The front end of a robot's suspension arm needs a foot that holds a swivel caster below and a rubber stop above. One on each side, 300 a year.

Datum: the caster's swivel axis, at the top of its mounting plate; x forward, y toward the robot's middle. The caster plate is 108 long (x) by 133 wide, with M10 screws on 80 x 105 that come from below. The arm is a steel tube 40 wide, centred 27 mm outward of the axis; it ends at x = 45 and runs rearward. The stop is a rubber buffer, 40 across and 30 high, with an M8 stud 20 long. It must meet the underside of a frame rail that is 60 wide, centred at y = 50 and 55 mm above the datum, after rising about 17 mm. An end wall stands at x = 119.

The caster carries 1.8 kN, and its wheels trail 45 mm in any direction. The arm turns on a pivot 335 mm behind the caster's axis, with a drive wheel behind that. Where this wheel hangs over a hole, the buffer lies against the rail and the caster carries a quarter of the laden robot's 1,300 kg, 3.2 kN. The rail then presses the buffer down with 3.2 kN x 335 / 405, which is 2.6 kN.

Caster, arm and buffer lie at three different places across the robot, and one flat plate joins them. It is laser-cut from 8 mm S355 and welded under the arm.

On a level floor the worst moment comes when the wheels trail inward. The load then acts 52 mm from the arm's inner face: 1.8 kN x 52 mm is 94 N m, which on a section 99 x 8 mm, as far as the arm reaches over the plate, gives 89 MPa.

It is worse when the drive wheel hangs and the caster's wheels trail outward, under the arm. The buffer then presses down 57 mm from the same face: 2.6 kN x 57 mm is 148 N m. As the buffer stands at the front corner, only the section from the caster's axis forward to the arm's end, 45 x 8 mm, is counted on. That gives 308 MPa, and S355 yields at 355 MPa.

The plate covers the caster's mounting and grows a corner forward and inward for the buffer, centred at x = 70, y = 50. There the buffer is under the rail, and its stud, which comes out 12 mm below, passes in front of the caster plate. With 8 mm of plate and 30 mm of rubber, 17 mm remain to the rail.

The four M10 holes and the M8 hole are drilled and tapped after welding, so that the caster sits true to the finished rocker.

The model, in build123d:

```python
"""Rocker foot. Carries a front caster and the buffer; +x is rearward and +y outward, both opposite to the brief's."""

from build123d import *

THICK = 8
RAIL_Y = 250
CASTER_X = 535
CASTER_Y = 300
CASTER_HOLES = (80, 105)
CASTER_TOP = (108, 133)
BUFFER, BUFFER_X = (40, 30), -605


def grid(width, height):
    """The corners of a rectangle about the origin."""
    return [(i * width / 2, j * height / 2) for i in (-1, 1) for j in (-1, 1)]


def outline(corners, soften=fillet):
    """A closed sketch; a third number rounds its corner to that radius."""
    area = sum(a[0] * b[1] - a[1] * b[0] for a, b in zip(corners, [*corners[1:], corners[0]]))
    with BuildSketch() as sketch:
        Polygon(*[c[:2] for c in corners[::1 if area > 0 else -1]], align=None)
        for c in corners:
            if len(c) > 2 and c[2]:
                soften(sketch.vertices().sort_by_distance(c[:2])[0], c[2])
    return sketch.sketch


def holes(plane, spots, d, reach=THICK):
    """Round holes through what lies within reach of the plane."""
    with Locations(plane), Locations(*spots):
        Cylinder(d / 2, 2 * reach, mode=Mode.SUBTRACT)


with BuildPart() as foot:
    x, y = CASTER_TOP[0] / 2, CASTER_TOP[1] / 2
    u, v, r = BUFFER_X + CASTER_X, RAIL_Y - CASTER_Y, BUFFER[0] / 2
    extrude(outline([(x, v - r, 10), (x, y, 10), (-x, y, 10), (-x, v + r + 20, 10), (u - r, v + r, 15), (u - r, v - r, 15)]), amount=THICK)
    holes(Plane.XY, grid(*CASTER_HOLES), 10)
    holes(Plane.XY, [(u, v)], 8)

result = foot.part
```
